The moving contacts of one breaker pole hang in a sheet cage, and the cage swings 14 degrees on this shaft. A fixed bracket carries it.

Datum is the middle of the pole. The cage's sides lie from 52.3 to 55.3 on each side, the bracket's from 55.9 to 59.9, all with 12 mm reamed holes. Both are stainless 304. The pole's moulded walls begin at 71.5. The shaft goes in from one end and must come out again for service.

In normal use the closed contacts load it with about 620 N. When the pole is open, its ten contact fingers, 10.4 apart, rest on the shaft between the cage's sides with about 47 N each. For a short circuit allow 10 kN, shared by both sides. It sits in the alternating field of 4000 A, in warm air, and sees little grease. Three per breaker, 1,800 a year.

Cage and bracket are nearly touching, so with the contacts closed the shaft is loaded close beside its supports. From the middle of one sheet to the middle of the other is 4.1 mm. With 5 kN a side that is 20 N m, and a 12 mm bar sees about 120 MPa. In normal use it is under 10. With the pole open the fingers press on the middle, 470 N in all, against the cage's sides: that is 6.5 N m, or about 40 MPa.

So strength doesn't ask for hardened steel, and the field speaks against it. Stainless 304 is practically non-magnetic, so it heats little beside the current, and it needs no plating that would wear off in the holes.

But 304 that runs nearly dry on 304 galls from about 14 MPa. The cage's 3 mm sides press on the shaft with 9 MPa in normal use and with 140 in a short circuit, just when the pole must open. So the shaft is of Nitronic 60, which is non-magnetic too, needs no plating either and stands over 300 MPa dry against 304.

It is plain bar, sawn, ground to 11.94 and grooved near each end. Clips in the 9 mm grooves sit 0.2 outside the bracket's faces. With a groove at both ends there is no head to turn, and once the bracket is out of the pole the shaft can be drawn to either side. It ends 63.4 from the middle, well inside the walls.

The model, in OpenSCAD:

```openscad
// Pivot shaft, of Nitronic 60 bar: 304 would gall in the holes of its 304 cage and bracket.

$fn = 96;

SIDES = [-1, 1];

PLAY = 0.06;
END_PLAY = 0.2;
PIVOT_D = 12;
BRACKET_IN = 55.9;
BRACKET_T = 4;

// DIN 6799 clip for the shaft: groove diameter, thickness
GROOVE_D = 9;
CLIP_T = 1.1;

d = PIVOT_D;
half = BRACKET_IN + BRACKET_T;

// A round piece along z, with a lead-in at both ends.
module turned(diameter, start, end, lead = 0.4) {
    r = diameter / 2;
    rotate_extrude()
        polygon([
            [0, start],
            [r - lead, start],
            [r, start + lead],
            [r, end - lead],
            [r - lead, end],
            [0, end]
        ]);
}

module clip_groove(d, face) {
    translate([0, 0, face + END_PLAY])
        linear_extrude(CLIP_T + 0.05)
            difference() {
                circle(d = d + 1);
                circle(d = GROOVE_D);
            }
}

difference() {
    turned(d - PLAY, -half - 3.5, half + 3.5);
    for (side = SIDES)
        mirror([0, 0, side < 0 ? 1 : 0])
            clip_groove(d, half);
}
```
